Between the two stages of a small planetary gearbox, one part collects the motion of the first three planets and drives the next three. Measured from the motor's face, the first planets lie from 3.4 to 4.9 mm, with 1.3 mm bores at 3.0 mm radius, 120 degrees apart. The second planets lie from 5.9 to 7.4 mm on the same radius and have 18 teeth of module 0.2 at 25 degrees. A fixed washer ends at 3.3 mm, the output carrier's disc begins at 7.5 mm and its pins reach back through the second planets to 6.0 mm, and the ring gear's tips stand on 9.25 mm diameter. The part has no bearing of its own. It turns at 2,600 rpm in grease and passes 8 N mm at worst; 20,000 are needed a year.

Disc, pins and sun are one acetal moulding, which saves a joint in a space where only 1.0 mm lies between the two rows of planets. The disc is 0.8 mm thick and leaves 0.1 mm each side. At 7.8 mm across it covers the pins and clears the ring's tips by 0.7 mm.

Three pins of 1.2 mm diameter and 1.5 mm length carry the first planets. Each bears 8 / (3 × 3) = 0.9 N, about 4 MPa in bending, and stops 0.2 mm short of the washer. Their tips are chamfered to enter the bores.

The sun has 12 teeth and stands 1.5 mm above the disc. Each of its three meshes carries 8 / (3 × 1.2) = 2.2 N, an estimated 30 MPa at the root, fit for short peaks only. With no bearing, the part floats and settles among its planets, which helps them share the load.

The part in CadQuery (millimetres):

```python
"""First carrier. z = 0 is the disc's face toward the motor, 5.0 mm from the motor's face; z runs away from the motor."""

from math import acos, cos, pi, radians, sin, tan
import cadquery as cq

MODULE, PRESSURE_ANGLE, BACKLASH, ROOT_CLEARANCE, TOOTH_LEAD = 0.2, 25, 0.04, 0.06, 0.2
SUN_TEETH, PLANET_TEETH, PLANETS = 12, 18, 3
ORBIT_R = MODULE * (SUN_TEETH + PLANET_TEETH) / 2
SUN_TIP_D = MODULE * (SUN_TEETH + 2)
FACE_W = 1.5
PIN_D = 1.2
PIN_LEAD = 0.15
CARRIER_D = 7.8
FIRST_CARRIER_T = 0.8


def polar(r, angle):
    return r * cos(radians(angle)), r * sin(radians(angle))


def gear_outline(teeth, foot_d, tip_d, thinning):
    """Involute teeth with rounded roots, the first on +x; the foot lies inside the base circle."""
    alpha, pitch_r = radians(PRESSURE_ANGLE), MODULE * teeth / 2
    base_r, foot_r, tip_r = pitch_r * cos(alpha), foot_d / 2, tip_d / 2
    middle_r = (base_r + tip_r) / 2

    def half_angle(r):
        roll = acos(min(base_r / r, 1))
        on_pitch = (pi / 2 - thinning / MODULE) / teeth
        return (on_pitch + tan(alpha) - alpha - tan(roll) + roll) * 180 / pi

    step, foot = 360 / teeth, half_angle(foot_r)
    outline = cq.Workplane("XY").moveTo(*polar(foot_r, -foot))
    for middle in (k * step for k in range(teeth)):
        outline = (
            outline.lineTo(*polar(base_r, middle - foot))
            .threePointArc(polar(middle_r, middle - half_angle(middle_r)), polar(tip_r, middle - half_angle(tip_r)))
            .lineTo(*polar(tip_r, middle + half_angle(tip_r)))
            .threePointArc(polar(middle_r, middle + half_angle(middle_r)), polar(base_r, middle + foot))
            .lineTo(*polar(foot_r, middle + foot))
            .threePointArc(polar(foot_r - ROOT_CLEARANCE, middle + step / 2), polar(foot_r, middle + step - foot))
        )
    return outline.close()


def sun_outline():
    return gear_outline(SUN_TEETH, SUN_TIP_D - 4 * MODULE, SUN_TIP_D, BACKLASH / 2)


def gear_blank(tip_d, length):
    """The turned blank that chamfers both ends of a gear's teeth, so that they find their way into mesh."""
    r = tip_d / 2
    return (
        cq.Workplane("XZ")
        .polyline([(0, 0), (r - TOOTH_LEAD, 0), (r + TOOTH_LEAD, 2 * TOOTH_LEAD), (r + TOOTH_LEAD, length - 2 * TOOTH_LEAD), (r - TOOTH_LEAD, length), (0, length)])
        .close()
        .revolve(360, (0, 0, 0), (0, 1, 0))
    )


def carrier_plate(thickness):
    """A disc on z = 0 with the planets' pins under it."""
    pins = cq.Workplane("XY").polarArray(ORBIT_R, 0, 360, PLANETS).circle(PIN_D / 2).extrude(-FACE_W)
    return (
        cq.Workplane("XY")
        .circle(CARRIER_D / 2)
        .extrude(thickness)
        .union(pins)
        .faces("<Z")
        .edges()
        .chamfer(PIN_LEAD)
    )


result = (
    sun_outline()
    .extrude(FIRST_CARRIER_T + FACE_W)
    .intersect(gear_blank(SUN_TIP_D, FIRST_CARRIER_T + FACE_W))
    .union(carrier_plate(FIRST_CARRIER_T))
)
```
